Under the nose of a small tracked vehicle, two equal pieces side by side carry a cross axle on which the windscreen's lower struts hang. Please design that piece; we build one vehicle a year, so two are needed.

Take the frame's axle as the datum, with x forward along the piece's level part and y up. The strut axle is parallel to it, at x = 25.6, y = 12.8 mm. Both are Technic cross axles, 4.8 mm over the tips with arms 1.82 mm thick, and neither may turn in the piece. The frame axle's arms lie along x and y; the strut axle's are turned by 53.1 degrees.

For looks, the chin runs level for 16 mm and then rises at 53.1 degrees, in line with the struts. The builder wants to pin trim to it at every 8 mm step. Each piece has a layer 8.0 mm wide. If the nose lands on a ledge, one piece may take the vehicle's whole weight, 6 N, at the strut axle. It works in snow.

The line of the chin settles the form: two arms of 16 mm that meet at 53.1 degrees, with five holes at 8 mm pitch. The first and last are cross holes, each turned with its own arm. The three between are round 4.9 mm pin holes with counterbores, for the trim.

With two pieces to make, I sinter them in PA12. The cross holes measure 4.76 mm over the tips, 0.04 mm tight, so a thumb can push the axle in and it stays. They have lead-ins at both ends. The print scatters by more than this grip, so each hole is tried with an axle first.

The section is 7.4 mm high and 7.8 mm thick, which leaves 0.2 mm in the layer. Even if the frame axle alone held the piece, a landing on the nose would give 6 N × 25.6 mm = 154 N·mm there. The section modulus through that hole is about 52 mm³, so the stress is 3 MPa and the beam needs no ribs.

The part in FreeCAD (millimetres):

```python
"""Chin beam."""

import math
import FreeCAD as App
import Part
from FreeCAD import Vector

M = 8  # hole pitch
BEAM_W, BEAM_T = 7.4, 7.8  # across the beam, and along its holes
HOLE_D, BORE_D, BORE_DEPTH = 4.9, 6.2, 0.8  # Technic pin hole and its counterbore
RIM, POCKET_WEB, POCKET_DEPTH = 1.1, 0.65, 0.6  # the pockets of a beam: wall to its edge and to the counterbores
TIGHT = 0.04  # of an axle in its cross hole, so that a thumb moves it
AXLE_D = 4.8
CROSS_D, CROSS_ARM = AXLE_D - TIGHT, 1.86  # Technic axle hole: it grips the tips of the four arms
BEND = math.degrees(math.atan2(4, 3))  # of a bent beam
LEAD_IN = 0.4
Z = Vector(0, 0, 1)


def polar(radius, degrees, centre=Vector(0, 0, 0)):
    return centre + Vector(radius * math.cos(math.radians(degrees)), radius * math.sin(math.radians(degrees)), 0)


def line(a, b):
    return Part.LineSegment(a, b).toShape()


def arc(a, b, c):
    return Part.Arc(a, b, c).toShape()


def prism(edges, bottom, height):
    """A profile drawn in XY, extruded upwards from z = bottom."""
    face = Part.Face(Part.Wire(edges))
    return face.translated(Vector(0, 0, bottom)).extrude(Vector(0, 0, height))


def placed(shape, position, degrees=0):
    return shape.transformed(App.Placement(position, App.Rotation(Z, degrees)).toMatrix())


def cross(diameter, arm, length):
    along = Part.makeBox(2 * diameter, arm, length, Vector(-diameter, -arm / 2, -length / 2))
    across = Part.makeBox(arm, 2 * diameter, length, Vector(-arm / 2, -diameter, -length / 2))
    # the seam of the cylinder lies between two arms
    rod = placed(Part.makeCylinder(diameter / 2, length), Vector(0, 0, -length / 2), 45)
    return along.fuse(across).removeSplitter().common(rod)


def pin_hole(reach=0.1):
    """Technic pin hole along Z; its counterbores run on by reach beyond the beam's faces."""
    seat, end = BEAM_T / 2 - BORE_DEPTH, BEAM_T / 2 + reach
    hole = Part.makeCylinder(HOLE_D / 2, 2 * end, Vector(0, 0, -end))
    top = Part.makeCylinder(BORE_D / 2, end - seat, Vector(0, 0, seat))
    bottom = Part.makeCylinder(BORE_D / 2, end - seat, Vector(0, 0, -end))
    return hole.multiFuse([top, bottom]).removeSplitter()


def axle_hole(length=BEAM_T):
    """Technic axle hole right through, entered from either end."""
    wide = CROSS_D / 2 - 0.1
    top = Part.makeCone(wide - LEAD_IN, wide, LEAD_IN, Vector(0, 0, length / 2 - LEAD_IN))
    bottom = Part.makeCone(wide, wide - LEAD_IN, LEAD_IN, Vector(0, 0, -length / 2))
    return cross(CROSS_D, CROSS_ARM, length).multiFuse([top, bottom]).removeSplitter()


def beam_pocket():
    """The waisted pocket between two holes of a beam, in both faces."""
    radius = BORE_D / 2 + POCKET_WEB
    y = BEAM_W / 2 - RIM
    x = M / 2 - math.sqrt(radius**2 - y**2)
    waist = M / 2 - radius
    edges = [
        line(Vector(-x, -y, 0), Vector(x, -y, 0)),
        arc(Vector(x, -y, 0), Vector(waist, 0, 0), Vector(x, y, 0)),
        line(Vector(x, y, 0), Vector(-x, y, 0)),
        arc(Vector(-x, y, 0), Vector(-waist, 0, 0), Vector(-x, -y, 0)),
    ]
    return [prism(edges, bottom, POCKET_DEPTH) for bottom in (BEAM_T / 2 - POCKET_DEPTH, -BEAM_T / 2)]


def hole_row(first, second=1, bend=0):
    """Hole centres of a beam: one arm along X, and from its last hole a second one, bent to the left."""
    knee = Vector((first - 1) * M, 0, 0)
    return [Vector(k * M, 0, 0) for k in range(first)] + [polar(k * M, bend, knee) for k in range(1, second)]


def bent_beam(start, knee, tip, bend):
    """The beam without its holes, rounded about its end holes and outside the knee."""
    r = BEAM_W / 2
    inner = knee + Vector(-r * math.tan(math.radians(bend / 2)), r, 0)
    edges = [
        line(polar(r, -90, start), polar(r, -90, knee)),
        arc(polar(r, -90, knee), polar(r, bend / 2 - 90, knee), polar(r, bend - 90, knee)),
        line(polar(r, bend - 90, knee), polar(r, bend - 90, tip)),
        arc(polar(r, bend - 90, tip), polar(r, bend, tip), polar(r, bend + 90, tip)),
        line(polar(r, bend + 90, tip), inner),
        line(inner, polar(r, 90, start)),
        arc(polar(r, 90, start), polar(r, 180, start), polar(r, -90, start)),
    ]
    return prism(edges, -BEAM_T / 2, BEAM_T)


first = 3
second = 3
bend = BEND
crossed = (0, 4)

holes = hole_row(first, second, bend)
part = bent_beam(holes[0], holes[first - 1], holes[-1], bend)

for k, hole in enumerate(holes):
    if k in crossed:
        part = part.cut(placed(axle_hole(), hole, bend * (k >= first)))
    else:
        part = part.cut(placed(pin_hole(), hole))

for k, (a, b) in enumerate(zip(holes, holes[1:])):
    for pocket in beam_pocket():
        part = part.cut(placed(pocket, (a + b) * 0.5, bend * (k >= first - 1)))

result = part.removeSplitter()
Part.show(result)
```
